This wheel drives one track of a pool cleaner, under water with grit, at 24 rpm. Distances run outward from the flange of the fixed bushing that it turns on; the bushing tapers from 33.5 to 33 mm across, and a retaining disc stands at 25.8 mm. Two 12-tooth gears (module 2, 20 degrees, profile shift 0.3), one driving and one driven, run inside the wheel on 42 mm centres, from 0.8 to 14.8 mm. The track's pitch is 11.1 mm at 67.1 mm radius, and its belt's inner face lies at 65.6 mm; its teeth are 4.5 mm deep from 0.3 to 25.3 mm, and 8 mm deep from there to 32.3 mm. A cover with a 107.9 mm skirt and a 108.7 mm bead snaps in from outside, its plate at 33.3 mm. The drive brings 5.4 N m, the track pulls with 80 N. We need 80,000 a year.

One PP moulding combines ring gear, sprocket and bearing, so nothing has to be joined or centred. PP stands pool water and runs on the bushing with water as its lubricant.

- Centres of 42 mm at module 2 call for 42 teeth more than the small gear's 12: a ring of 54, with 0.4 mm of backlash for grit.
- The track's pitch circle holds 38 teeth. They drop between 38 ribs, about 4 mm thick at the foot and 5 mm high.
- The ribs end at the web. Beyond it the rim steps in to 56.7 mm radius, so the long teeth run beside the ribs' ends, and their flanks keep the track from moving inward.
- The bore follows the bushing's taper with 0.3 mm of play, which passes grit.
- Four windows leave four spokes in the 2.5 mm web, each with a rib 4 mm high.
- A lip at 54 mm radius holds the cover's bead. Its ramp lets it strip off the mould.

The model, in build123d:

```python
"""Front wheel. z runs outward from the cleaner's middle plane; the bushing's flange, from which the brief measures, lies at z = 164.2."""

import functools
import math
from build123d import *

def tan(degrees):
    return math.tan(math.radians(degrees))


def polar(r, degrees, x=0, y=0):
    return x + r * math.cos(math.radians(degrees)), y + r * math.sin(math.radians(degrees))


WALL, DRAFT, RIB_DRAFT = 2.5, 1, 0.6
HALF_WIDTH = 200
LIP, LIP_RAMP = 0.4, 0.7  # the lip that holds the front wheel's cover; its ramp of 30 degrees lets it strip off the core
RUNNING = 0.3  # wet plastic bearings pass grit
TOOTH_PITCH = 11.1
FRONT_TEETH = 38
REAR_TEETH = 21
BELT = 3
TOOTH = 4.5
GUIDE_IN = 189.5
FACE_IN = HALF_WIDTH - WALL
FRONT_R, REAR_R = (n * TOOTH_PITCH / math.tau for n in (FRONT_TEETH, REAR_TEETH))
WHEEL_IN, WEB_OUT = 164.5, GUIDE_IN - 0.7
WEB_IN = WEB_OUT - WALL
SPOKES = 4
FRONT_LIP_R = 54
STUB_END = 190
BUSH_D = 33
MODULE = 2
RING_TEETH = 54
SHIFT = 0.3
BACKLASH = 0.4
RING_ADDENDUM = 0.85


def box(x0, x1, y0, y1, r=0):
    """The corners of a rectangle, rounded by r."""
    return [(x0, y0, r), (x1, y0, r), (x1, y1, r), (x0, y1, r)]


def twin(half):
    """An outline from its half at positive second coordinates; corners on the middle line stand once."""
    return [*half, *((x, -y, *r) for x, y, *r in reversed(half) if y)]


def rounded(corners, z=0, grow=0):
    """Corners (x, y[, radius]) moved outward by grow, at height z: for each, a point, or an arc's start, middle, end and centre."""
    points = [Vector(c[0], c[1], z) for c in corners]
    turn = math.copysign(1, sum(a.X * b.Y - a.Y * b.X for a, b in zip(points, points[1:] + points[:1])))
    marks = []
    for k, (p, corner) in enumerate(zip(points, corners)):
        u, v = (p - points[k - 1]).normalized(), (points[(k + 1) % len(points)] - p).normalized()
        m, n = (Vector(w.Y, -w.X) * turn for w in (u, v))
        mitre, convex = (m + n) / (1 + m.dot(n)), math.copysign(1, u.cross(v).Z * turn)
        p = p + mitre * grow
        if len(corner) < 3 or not corner[2]:
            marks.append([p])
            continue
        r = max(corner[2] + convex * grow, 0.3) * convex
        centre = p - mitre * r
        marks.append([centre + m * r, centre + mitre.normalized() * r, centre + n * r, centre])
    return marks


def outline(corners, z=0, grow=0, move=lambda p: p):
    marks = [[move(p) for p in mark[:3]] for mark in rounded(corners, z, grow)]
    edges = []
    for a, b in zip(marks, marks[1:] + marks[:1]):
        edges += [Edge.make_three_point_arc(*a)] if len(a) > 1 else []
        edges.append(Edge.make_line(a[-1], b[0]))
    return Wire(edges)


def between(low, z0, high, z1, grow0=0, grow1=0, at=Plane.XY):
    """The solid between two outlines with like corners: planes, cones and ruled faces."""
    lows, highs = rounded(low, z0, grow0), rounded(high, z1, grow1)
    faces = [Face(outline(low, z0, grow0)), Face(outline(high, z1, grow1))]
    for a, b, c, d in zip(lows, highs, lows[1:] + lows[:1], highs[1:] + highs[:1]):
        if len(a) > 1 and math.hypot(a[3].X - b[3].X, a[3].Y - b[3].Y) < 1e-7:
            u, v = a[0] - a[3], a[1] - a[3]
            faces.append(Face.revolve(Edge.make_line(a[0], b[0]), 2 * u.get_angle(v), Axis(a[3], (0, 0, u.cross(v).Z))))
        elif len(a) > 1:
            faces.append(Face.make_surface_from_curves(*(Edge.make_three_point_arc(*m[:3]) for m in (a, b))))
        p, q, r, s = a[:3][-1], c[0], d[0], b[:3][-1]
        flat = abs((q - p).normalized().cross((r - s).normalized()).Z) < 1e-9
        faces.append(Face(Wire.make_polygon([p, q, r, s])) if flat else Face.make_surface_from_curves(Edge.make_line(p, q), Edge.make_line(s, r)))
    return Solid(Shell(faces)).transform_shape(at.reverse_transform)


def prism(corners, z0, z1, draft=DRAFT, grow=0, at=Plane.XY):
    """An outline raised from z0 to z1; it shrinks on the way by its draft."""
    return between(corners, z0, corners, z1, grow, grow - abs(z1 - z0) * tan(draft), at)


def turned(profile, x=0, y=0, at=Plane.XY, angle=360, start=0):
    """A profile of (radius, z[, corner radius]) revolved about the upright through x, y."""
    face = Face(outline(profile)).rotate(Axis.X, 90).rotate(Axis.Z, start)
    return Solid.revolve(face, angle, Axis.Z).transform_shape(Plane(at.location * Pos(x, y)).reverse_transform)


def about_z(solid, count, first=0):
    return [solid.rotate(Axis.Z, first + 360 * k / count) for k in range(count)]


def gear_outline(teeth, tip, root, thicker, z):
    """Involute teeth of 20 degrees between two radii, the first along x; thicker is added to each at the pitch circle."""
    pitch = MODULE * teeth / 2
    base = pitch * math.cos(math.radians(20))
    involute = lambda r: math.tan(a := math.acos(min(base / r, 1))) - a
    half = lambda r: math.degrees((MODULE * (math.pi / 2 + 2 * SHIFT * tan(20)) + thicker) / (2 * pitch) + involute(pitch) - involute(r))
    radii = [root + (tip - root) * k / 5 for k in range(6)]
    edges = []
    for k in range(teeth):
        spot = lambda r, way, more=0: Vector(*polar(r, 360 * (k + more) / teeth + way * half(r)), z)
        edges += [Edge.make_spline([spot(r, -1) for r in radii], parameters=range(6)), Edge.make_three_point_arc(spot(tip, -1), spot(tip, 0), spot(tip, 1)),
                  Edge.make_spline([spot(r, 1) for r in radii[::-1]], parameters=range(6)),
                  Edge.make_three_point_arc(spot(root, 1), spot(root, 0, 0.5), spot(root, -1, 1))]
    return Wire(edges)


def gear(teeth, tip, root, thicker, z0, z1):
    """Teeth from z0, where they are largest, to z1, with draft."""
    less = abs(z1 - z0) * tan(RIB_DRAFT)
    return Solid.make_loft([gear_outline(teeth, tip, root, thicker, z0), gear_outline(teeth, tip - less, root - less, thicker - 2.4 * less, z1)], ruled=True)


def rim_r(pitch_r):
    return pitch_r - BELT / 2 - TOOTH - 0.8


def sprocket_ribs(pitch_r, teeth, first):
    """The ribs between which the track's teeth lie."""
    rib = prism(twin([(rim_r(pitch_r) - 1, 2), (pitch_r - BELT / 2 - 0.05, 1.6)]), WEB_OUT, WHEEL_IN, RIB_DRAFT)
    return about_z(rib, teeth, first + 180 / teeth)


def snap_lip(r):
    """A wheel's mouth from the face inward: lead-in, lip, ramp, and the room behind it for a cover's bead."""
    return [(r + 0.4, FACE_IN), (r, FACE_IN - 0.6), (r, FACE_IN - 1.5), (r + LIP, FACE_IN - 1.5 - LIP_RAMP), (r + LIP - 0.1, WEB_OUT)]


def spoke_window():
    return prism(twin([(17, 0, 13), (43, 24, 2), (49, 9, 30)]), WEB_OUT + 0.5, WEB_IN - 0.5)


@functools.cache
def make_front_wheel():
    rim, ring = rim_r(FRONT_R), MODULE * RING_TEETH / 2
    bore, hub, hub_end = (BUSH_D + RUNNING) / 2, BUSH_D / 2 + 3, STUB_END - 0.3
    with BuildPart() as wheel:
        add(turned([(ring - 6, WEB_IN), (ring - 6, WHEEL_IN), (rim - 0.3, WHEEL_IN), (rim, WEB_OUT), (FRONT_LIP_R + 2.7, WEB_OUT),
                    (FRONT_LIP_R + 2.5, FACE_IN), *snap_lip(FRONT_LIP_R), (ring - 6, WEB_OUT)]))
        add(sprocket_ribs(FRONT_R, FRONT_TEETH, 0))
        add(gear(RING_TEETH, ring + MODULE * (1.25 + SHIFT), ring - MODULE * (RING_ADDENDUM - SHIFT), BACKLASH, WHEEL_IN - 0.1, WEB_IN),
            mode=Mode.SUBTRACT)
        add(turned([(bore + 0.25, WHEEL_IN + 0.6), (bore + 0.8, WHEEL_IN), (hub, WHEEL_IN), (hub + 0.3, WEB_IN), (ring - 5, WEB_IN), (ring - 5, WEB_OUT),
                    (hub + 0.3, WEB_OUT), (hub + 0.2, hub_end), (bore, hub_end)]))
        add(about_z(prism(box(hub + 4, FRONT_LIP_R - 3, -0.8, 0.8), WEB_OUT - 0.5, WEB_OUT + 4), SPOKES))
        add(about_z(spoke_window(), SPOKES, 45), mode=Mode.SUBTRACT)
    return wheel.part


result = make_front_wheel()
```
